Two discs share the torque in a robot-joint reducer. Each orbits by 1.5 mm inside a ring of 40 pins, 6 mm across on a 153 circle, and must turn by one fortieth of a turn against that ring for each turn of the cranks in their carrier.

All positions are from the disc's centre. Three cranks on radius 42, 120 degrees apart, carry it on rollers that run directly in the disc, 36 mm over the rollers. Midway between them, three fixed pillars pass through: radii 29.5 to 61.5, sides 2.5 inside lines at ±26 degrees, corners 6.5. A pinion hub of 34 turns in the middle.

The two discs, half a turn apart, share 22 mm between bearing rings. In a stop a disc takes 1,960 N m, and each roller set 26.6 kN.

The gap at each flank may be 0.004 in all, of which the pin's own play in its groove takes 0.002. We have no profiled grinding wheels. 6,000 a year; one design for both places would save tooling.

Forty pins and a 1.5 mm orbit call for 39 lobes, 150 over the tips. Rollers run straight in the bores and pins on the lobes, so the steel is 16MnCr5, carburised after machining. At 6,000 a year a forging die pays, and it forms the seven openings too.

The roller bores are ground first. A plain wheel then generates the lobes from them, stroke by stroke. Each flank runs out straight into a root of R2.6 that the pin never touches, so the wheel's rim has room.

The lobes stand a quarter pitch off the bores. Turned over, the same disc fits the second place.

At 10.85 thick, two discs keep 0.3 of float in the 22. The windows follow the pillars with 2.5 all round, so 1 mm remains at full orbit. The 39 hole clears the pinion's hub by 1 mm in the same way. The thinnest webs beside the roller bores are 5.5 to the windows and 4.5 to the central hole.

CAD program (FreeCAD, mm):

```python
"""Cycloid disc."""

import FreeCAD as App
import Part
from FreeCAD import Vector
from math import acos, cos, degrees, pi, radians, sin

CRANKS = 3
CRANK_R = 42
ECCENTRICITY = 1.5
PINS = 40
LOBES = PINS - 1
SECTOR = 360 / CRANKS
CRANK_ANGLES = [k * SECTOR for k in range(CRANKS)]
PILLAR_ANGLES = [a + SECTOR / 2 for a in CRANK_ANGLES]
SMALL_EDGE = 0.3
PIN_D = 6
PIN_R = 76.5
DISC_T = 10.85  # the two discs float 0.3 between the main bearings' inner rings
DISC_HOLE = 39
LOBE_PHASE = 90 / LOBES  # a quarter pitch, so that one disc turned over is the other
FLANK_RELIEF, TIP_RELIEF = 0.002, 0.018  # ground hard; with the pins' fit 0.004 on the flank and 0.02 at the tip; 0.47 minutes of arc
LOBE_ROOT = 2.6  # each flank runs out straight into this radius, which clears the pin and the grinding wheel's rim
LOBE_POINTS = 24
SHORTENING = ECCENTRICITY * PINS / PIN_R
INFLECTION = acos((1 + PINS * SHORTENING ** 2) / ((PINS + 1) * SHORTENING)) / (2 * pi)  # in lobes from a root: where the flank turns convex
WINDOW_R0, WINDOW_R1, WINDOW_HALF, WINDOW_CORNER = 27, 64, 26, 9
CAM_D = 26
ROLLER_D = 5
DISC_BORE = CAM_D + 2 * ROLLER_D  # each roller set is picked by size class to run without play; the ground bores and eccentrics agree within 0.006

BASE = Vector(0, 0, -DISC_T / 2)
AXIS = Vector(0, 0, 1)


def polar(r, angle):
    return Vector(r * cos(radians(angle)), r * sin(radians(angle)), 0)


CRANK_PLACES = [polar(CRANK_R, a) for a in CRANK_ANGLES]


def cycloid(t, offset=0.0):
    """A point of the first lobe's convex part, offset outward; t runs from 0 at one root, on +x, to 1 at the next."""
    a, height = 2 * pi * t / LOBES, 1 - abs(t - 0.5) / (0.5 - INFLECTION)
    pin = polar(PIN_R, degrees(a)) - polar(ECCENTRICITY, degrees(PINS * a))
    normal = (polar(1, degrees(a)) - polar(SHORTENING, degrees(PINS * a))).normalize()
    return pin - normal * (PIN_D / 2 + FLANK_RELIEF + (TIP_RELIEF - FLANK_RELIEF) * height ** 2 - offset)


def lobe_foot():
    """Where the first lobe's straight run-out meets the root's radius, and the bottom of that root."""
    start = cycloid(INFLECTION)
    normal = cycloid(INFLECTION, 1) - start
    centre = Vector((LOBE_ROOT + start.dot(normal)) / normal.x, 0, 0)
    return centre - normal * LOBE_ROOT, centre - Vector(LOBE_ROOT, 0, 0)


def mirrored(point, angle=0):
    """The like point on the other side of the radius at that angle."""
    return App.Rotation(AXIS, 2 * angle).multVec(Vector(point.x, -point.y, 0))


def lobed_rim():
    """The outline of a disc."""
    (foot, bottom), pitch = lobe_foot(), 360 / LOBES
    crest = [cycloid(0.5 - (0.5 - INFLECTION) * cos(pi * k / LOBE_POINTS)) for k in range(LOBE_POINTS + 1)]
    up = (crest[0] - foot).normalize()
    spline = Part.BSplineCurve()
    spline.interpolate(Points=crest, InitialTangent=up, FinalTangent=mirrored(up, pitch / 2) * -1)
    lobe = [
        Part.Arc(mirrored(foot), bottom, foot).toShape(),
        Part.LineSegment(foot, crest[0]).toShape(),
        spline.toShape(),
        Part.LineSegment(crest[-1], mirrored(foot, pitch / 2)).toShape(),
    ]
    return Part.Wire([edge.rotated(Vector(), AXIS, LOBE_PHASE + k * pitch) for k in range(LOBES) for edge in lobe])


def window():
    """A disc's window about +x."""
    inner = [polar(WINDOW_R0, a) for a in (-WINDOW_HALF, 0, WINDOW_HALF)]
    outer = [polar(WINDOW_R1, a) for a in (-WINDOW_HALF, 0, WINDOW_HALF)]
    outline = Part.Wire([
        Part.LineSegment(inner[0], outer[0]).toShape(),
        Part.Arc(*outer).toShape(),
        Part.LineSegment(outer[2], inner[2]).toShape(),
        Part.Arc(*reversed(inner)).toShape(),
    ])
    shape = Part.Face(outline).translated(BASE).extrude(Vector(0, 0, DISC_T))
    corners = [e for e in shape.Edges if abs(e.CenterOfMass.z) < 1e-6]
    return shape.makeFillet(WINDOW_CORNER, corners)


disc = Part.Face(lobed_rim()).translated(BASE).extrude(Vector(0, 0, DISC_T))
disc = disc.cut([Part.makeCylinder(DISC_BORE / 2, DISC_T, place + BASE) for place in CRANK_PLACES])

# Lead-ins for the ring pins and the roller sets
rims = [e for e in disc.Edges if abs(abs(e.CenterOfMass.z) - DISC_T / 2) < 1e-5]
disc = disc.makeChamfer(SMALL_EDGE, rims)

opening = window()
disc = disc.cut(
    [Part.makeCylinder(DISC_HOLE / 2, DISC_T, BASE)]
    + [opening.rotated(Vector(), AXIS, a) for a in PILLAR_ANGLES]
)

result = disc
Part.show(result)
```
